In a robot's waist this gear takes the motor's torque from a pinion and passes it to the reducer's input sleeve, whose upper end face is the datum. The pinion has 22 teeth of module 2.5 and 20°, reaches from 7 mm below the datum to 22 mm above and runs on an axis 123.75 mm away, while the sleeve is 120 mm outside and 96 mm inside, with eight M6 threads on a 108 mm circle; a cable tube of 94 mm stands in the middle, and the housing leaves 19 mm below the datum and 28 mm above. It runs in grease at up to 857 rpm with peaks of 306 N m, and 300 are made a year.

Centre distance and pinion leave 77 teeth, a ratio of 3.5. At the peak the tooth force is 306 / 0.09625 = 3,180 N. On a 25 mm face that bends the tooth root with about 120 MPa, easy for case-hardened 16MnCr5. Hardening is there for wear, since the motor reverses with every carton. The pinion is 4 mm wider, so small errors in height don't shorten the contact.

The blank is turned, drilled and hobbed, then hardened. A pilot, 5 mm deep, fits over the sleeve's 120 mm outside and is ground after hardening, so the teeth run true to the sleeve. Above it the bore narrows to 96 mm, which leaves 1 mm round the cable tube and a 20 mm web for the eight M6. Their heads end 2 mm under the housing's roof.

The model, in CadQuery:

```python
"""Centre wheel. z = 0 is its underside, 5 mm below the datum; the sleeve's end face meets it at z = 5."""

import math
import cadquery as cq

CLEARANCE = {3: 3.4, 4: 4.5, 5: 5.5, 6: 6.6, 8: 9, 10: 11, 12: 13.5, 16: 17.5, 20: 22}
LEAD_IN = 0.8
MODULE = 2.5
WHEEL_TEETH = 77
BACKLASH = 0.15
GEAR_WIDTH = 25
WHEEL_SCREW_R, WHEEL_PILOT, WHEEL_BORE = 54, 5, 96
WHEEL_BEARING = (120, 150, 16)


def polar(r, angle):
    return r * math.cos(math.radians(angle)), r * math.sin(math.radians(angle))


def tip_radius(teeth):
    return MODULE * (teeth + 2) / 2


def gear(teeth, width):
    """Involute teeth of 20 degrees, one of them centred on +x."""
    pitch = MODULE * teeth / 2
    base, root, tip = pitch * math.cos(math.radians(20)), pitch - 1.25 * MODULE, tip_radius(teeth)

    def involute(r):
        a = math.acos(base / r)
        return math.degrees(math.tan(a) - a)

    def half(r):
        return math.degrees((math.pi * MODULE / 2 - BACKLASH) / 2 / pitch) + involute(pitch) - involute(r)

    profile = cq.Workplane("XY").moveTo(*polar(root, -half(root)))
    for k in range(teeth):
        angle = 360 * k / teeth
        if k:
            profile = profile.lineTo(*polar(root, angle - half(root)))
        profile = (
            profile.threePointArc(polar(pitch, angle - half(pitch)), polar(tip, angle - half(tip)))
            .lineTo(*polar(tip, angle + half(tip)))
            .threePointArc(polar(pitch, angle + half(pitch)), polar(root, angle + half(root)))
        )
    return profile.close().extrude(width)


# Half section (r, z); the outer lead-ins run on 1 mm past the tooth tips
SEAT_R, BORE_R, TIP_R = WHEEL_BEARING[0] / 2 + 0.01, WHEEL_BORE / 2, tip_radius(WHEEL_TEETH)
WHEEL_SECTION = [
    (SEAT_R + LEAD_IN, 0),
    (TIP_R - LEAD_IN, 0),
    (TIP_R + 1, LEAD_IN + 1),
    (TIP_R + 1, GEAR_WIDTH - LEAD_IN - 1),
    (TIP_R - LEAD_IN, GEAR_WIDTH),
    (BORE_R + LEAD_IN, GEAR_WIDTH),
    (BORE_R, GEAR_WIDTH - LEAD_IN),
    (BORE_R, WHEEL_PILOT + LEAD_IN),
    (BORE_R + LEAD_IN, WHEEL_PILOT),
    (SEAT_R, WHEEL_PILOT),
    (SEAT_R, LEAD_IN),
]

blank = cq.Workplane("XZ").polyline(WHEEL_SECTION).close().revolve(360, (0, 0, 0), (0, 1, 0))
screw_holes = (
    cq.Workplane("XY")
    .polarArray(WHEEL_SCREW_R, 0, 360, 8)
    .circle(CLEARANCE[6] / 2)
    .extrude(GEAR_WIDTH + 1)
)

result = gear(WHEEL_TEETH, GEAR_WIDTH).intersect(blank).cut(screw_holes)
```
